- Sits between a carriage plate and the two ball blocks that carry it up a mast.
- Datum: on the plate's back face, over the rail, midway between the blocks; x across, z up.
- Each block has four M4 threads on a 26 mm square, centred at z = 31.5 and -31.5. Screws come through from the plate.
- A stop bar lies beside the blocks on the same face. Its two M5 screws are at x = 30, z = ±22.
- An M6 locking screw passes at x = 30, z = -56.
- Two motor and sensor leads must cross behind the plate at z = 0. Their plugs are up to 14 mm wide and 6 mm thick.
- Nozzles on the carriage sit up to 282 mm to the side of the rail and must stay square to it.
- Room: x = -21 to 75, z = ±63.
- 300 a year.

Two separate spacers would leave the leads their gap, but any difference in thickness would tilt the carriage. One piece under both blocks and the stop bar avoids that.

It is milled from 6061, 62 × 126 mm, and faced to thickness. Parallel faces matter: a wedge across its 62 mm width grows more than four times by the nozzles.

The plugs set the thickness. A groove 15 mm wide and 6.5 mm deep lets them through on the plate's side, and 8 mm of plate leaves a 1.5 mm web that keeps the two halves together. The groove runs clear of every screw.

All holes are plain clearance holes, since the threads are in the neighbours. The screws clamp the stack, so the saddle is squeezed, and friction on its faces carries the carriage's side loads and the knocks on the stop bar.

CAD program (build123d, mm):

```python
"""Saddle."""

from build123d import *

CUT = Mode.SUBTRACT
CLEAR = {3: 3.4, 4: 4.5, 5: 5.5, 6: 6.6, 8: 9, 12: 12.3, 16: 16.3, 20: 20.3}
SLOT_X = 15
BUFFER_L = 20
LOCK_SEAT = 6
PLATE_Z = 63
SADDLE_X = (-19, 43)
SADDLE_T = 8
LIFT_BLOCKS, LIFT_BLOCK_PITCH, SADDLE_GROOVE = (-31.5, 31.5), 26, (15, 6.5)
STOP_BAR_X = 2 * SLOT_X
STOP_BAR_L = 60
STOP_BAR_SCREWS = [(STOP_BAR_X, z) for z in (-22, 22)]
FACING = {"+Z": Rot(0, 0, 0), "-Z": Rot(180, 0, 0), "+Y": Rot(-90, 0, 0), "-Y": Rot(90, 0, 0), "+X": Rot(0, 90, 90), "-X": Rot(0, -90, -90)}
LOCK_AT = (STOP_BAR_X, -STOP_BAR_L / 2 - BUFFER_L - LOCK_SEAT)


def both(size):
    return -size, size


def grid(u, v, at=(0, 0)):
    """The corners of a rectangular pattern."""
    return sorted({(at[0] + a * u / 2, at[1] + b * v / 2) for a in (-1, 1) for b in (-1, 1)})


def point(axis, level, spot):
    return {"X": (level, *spot), "Y": (spot[0], level, spot[1]), "Z": (*spot, level)}[axis]


def seats(way, level, spots):
    return [Pos(*point(way[1], level, spot)) * FACING[way] for spot in spots]


def push(sketch, axis, span, mode=Mode.ADD):
    """Extrudes a sketch along an axis, from one level to the other."""
    low, high = sorted(span)
    plane = {"X": Plane.YZ.offset(low), "Y": Plane.XZ.offset(-high), "Z": Plane.XY.offset(low)}[axis]
    extrude(plane * sketch, amount=high - low, dir=plane.z_dir, mode=mode)


def block(x, y, z, mode=Mode.ADD):
    with Locations(tuple(sum(span) / 2 for span in (x, y, z))):
        Box(*(abs(b - a) for a, b in (x, y, z)), mode=mode)


def pads(axis, spots, size, radius, span, mode=Mode.ADD):
    with BuildSketch() as s:
        with Locations(*spots):
            RectangleRounded(*size[:2], radius)
    push(s.sketch, axis, span, mode)


def rods(axis, spots, d, span, mode=Mode.ADD):
    with Locations(*seats("+" + axis, sum(span) / 2, spots)):
        Cylinder(d / 2, abs(span[1] - span[0]), mode=mode)


def holes(axis, spots, d, span):
    rods(axis, spots, d, span, CUT)


def lift_block_screws():
    return [spot for z in LIFT_BLOCKS for spot in grid(LIFT_BLOCK_PITCH, LIFT_BLOCK_PITCH, (0, z))]


with BuildPart() as p:
    pads("Y", [(sum(SADDLE_X) / 2, 0)], (SADDLE_X[1] - SADDLE_X[0], 2 * PLATE_Z), 2, (0, SADDLE_T))
    holes("Y", lift_block_screws(), CLEAR[4], (0, SADDLE_T))
    block(SADDLE_X, (0, SADDLE_GROOVE[1]), both(SADDLE_GROOVE[0] / 2), CUT)  # lets the plugs of gap motor and home sensor through
    holes("Y", STOP_BAR_SCREWS, CLEAR[5], (0, SADDLE_T))
    holes("Y", [LOCK_AT], CLEAR[6], (0, SADDLE_T))

result = p.part
```
